- Joins a cat toy's fluffy tail to the cord that tows it.
- Datum: the end where the cord enters, z = 0, with z toward the tail, mm.
- Cord: two strands, 1.3 thick, side by side and 2.9 over both. They end in a knot 5.4 across inside this piece, tied round the tail's core and set with glue.
- Tail: polyester pile that can be squeezed to about 7 at its root, swells to over 11 just behind, and is glued in.
- Pets tug the tail with 50 N, and the glue alone isn't to be trusted with that.
- It drags over floors and gets chewed. The cord bends sharply where it enters.
- An 8 mm bell hangs on the cord just in front.
- Quantity: 200,000 a year.

A tug on the tail goes from its core to the knot and on to the cord, without relying on the glue in this piece. A tug on this piece, and whatever the glue passes to it, must go from wall to knot. A ring inside the nose therefore narrows to a 3.2 mm bore, which passes the two strands but not the knot. Its shoulder at z 3 is square, so the knot can't wedge the ring open. The knot bears on π/4 × (5.4² − 3.2²) = 15 mm², so 50 N gives about 3.4 MPa, which is little for ABS.

The bore flares toward the nose, to give the bending cord a blunter edge than a straight bore would. It runs straight out to 4 mm at z 0, where its edge has about 110° against a straight bore's 90° and is rounded to 0.4 mm. If the inside of the 1.1 mm wall ran on to the end, it would cut the flare off at 3.9 mm, 0.14 mm inside the end, and close to 3.8 mm at the end itself. That would leave a sharp lip of about 71°, which would chafe the cord and hook the mould's pin for the flare. The outer edge is rounded to 0.4 mm.

Behind the ring the 1.1 mm wall opens to 7.2 mm inside, and the pile's root is squeezed and glued there over the knot. The outside swells from 6 to 9.4 mm over 15 mm, so it slides over edges and ends under the pile.

It is injection moulded. The inside widens all the way from the shoulder, so a plain core pin draws out of the wide end. The gate sits there too, hidden by the tail.

CAD program (CadQuery, mm):

```python
"""Ferrule."""

import cadquery as cq

ferrule_len = 15
ferrule_d = 9.4
ferrule_nose_d = 6
ferrule_waist_d = 8.6
ferrule_wall = 1.1
ferrule_throat_d = 3.2
ferrule_shoulder = 3


def ferrule_sketch(less=0.0):
    """Half the ferrule's outside, or with less the room in it; the nose lies at Z = 0."""
    points = [(ferrule_nose_d / 2 - less, 0), (ferrule_waist_d / 2 - less, ferrule_len * 0.4), (ferrule_d / 2 - less, ferrule_len)]
    return (
        cq.Workplane("XZ")
        .spline(points, tangents=[(0.35, 1), (0.03, 1)])
        .lineTo(0, ferrule_len)
        .lineTo(0, 0)
        .close()
    )


def ferrule_throat(grown=0.0):
    """The ring inside the ferrule's nose, whose square shoulder the knot pulls against."""
    throat_r, mouth_r, end = ferrule_throat_d / 2 - grown, ferrule_nose_d / 2 - ferrule_wall - grown, ferrule_shoulder + grown
    return (
        cq.Workplane("XZ")
        .polyline([(mouth_r + 0.1, 0), (ferrule_d, 0), (ferrule_d, end), (throat_r, end), (throat_r, ferrule_wall)])
        .close()
        .revolve(360, (0, 0), (0, 1))
    )


def ferrule_room(less=0.0):
    # The wall's inside is narrower than the flare at the nose; this lets the flare run right out
    flare_room = cq.Workplane("XY").circle(ferrule_nose_d / 2).extrude(ferrule_wall)
    return (
        ferrule_sketch(ferrule_wall + less)
        .revolve(360, (0, 0), (0, 1))
        .union(flare_room)
        .cut(ferrule_throat(less))
    )


ferrule = ferrule_sketch().revolve(360, (0, 0), (0, 1)).cut(ferrule_room())
# Both edges of the nose; the cord bends over the inner one
ferrule = ferrule.faces("<Z").edges().fillet(0.4)

result = ferrule
```
